A bellows seals the moving shaft of a vacuum valve. Its free end needs a cap that closes the gap to the shaft.
- Shaft: stainless, 11.95 mm on the vacuum side, stepping down to 9.95 mm. The cap seats on that shoulder, the datum.
- Bellows: 29 mm outside, 14.5 mm inside, of 0.12 mm stainless foil. It ends level with the shoulder.
- The cap travels 16.4 mm with the shaft inside a 31 mm bore. With the shaft drawn out, the next part is 4.6 mm beyond the shoulder.
- Vacuum of 10⁻¹¹ mbar inside the bellows and air outside, which pushes with about 38 N.
- Both joints must be leak-tight and last 18,000 cycles, with bake-outs to 200 °C.
- 400 a year.

This is a small disc whose difficulty lies in its two welds. I turn it from 304, which welds to both shaft and bellows.

The outside is 29 mm, the same as the bellows, and leaves 1 mm all round in the bore. The 10 mm hole slips over the shaft's thinner end, and the disc rests on the shoulder, where it is welded.

At the rim the weld has to join foil of 0.12 mm to a solid part. A groove 1.1 mm wide and 2 mm deep, cut just behind the face, leaves a lip 0.4 mm thick. The lip melts together with the foil, where a full edge would carry the heat away.

The disc is 3 mm thick, so 1.5 mm of full-width metal remains behind the groove, and 1.6 mm is free beyond it at full stroke. The 38 N from the air hardly matters at that thickness.

CAD program (CadQuery, mm):

```python
"""Bellows cap."""

import cadquery as cq

NECK_BORE = 31
BELLOWS_OD = 29
BELLOWS_CAP_T = 3
LIP_T, LIP_GROOVE = 0.4, (1.1, 25)  # a thin lip takes the weld of the foil
ROD_D = 10


def groove_ring(start, width, floor, mouth):
    return (
        cq.Workplane("XY")
        .workplane(offset=start)
        .circle(mouth / 2)
        .circle(floor / 2)
        .extrude(width)
    )


cap = (
    cq.Workplane("XY")
    .circle(BELLOWS_OD / 2)
    .circle(ROD_D / 2)
    .extrude(BELLOWS_CAP_T)
    .cut(groove_ring(LIP_T, *LIP_GROOVE, NECK_BORE))
)

result = cap
```
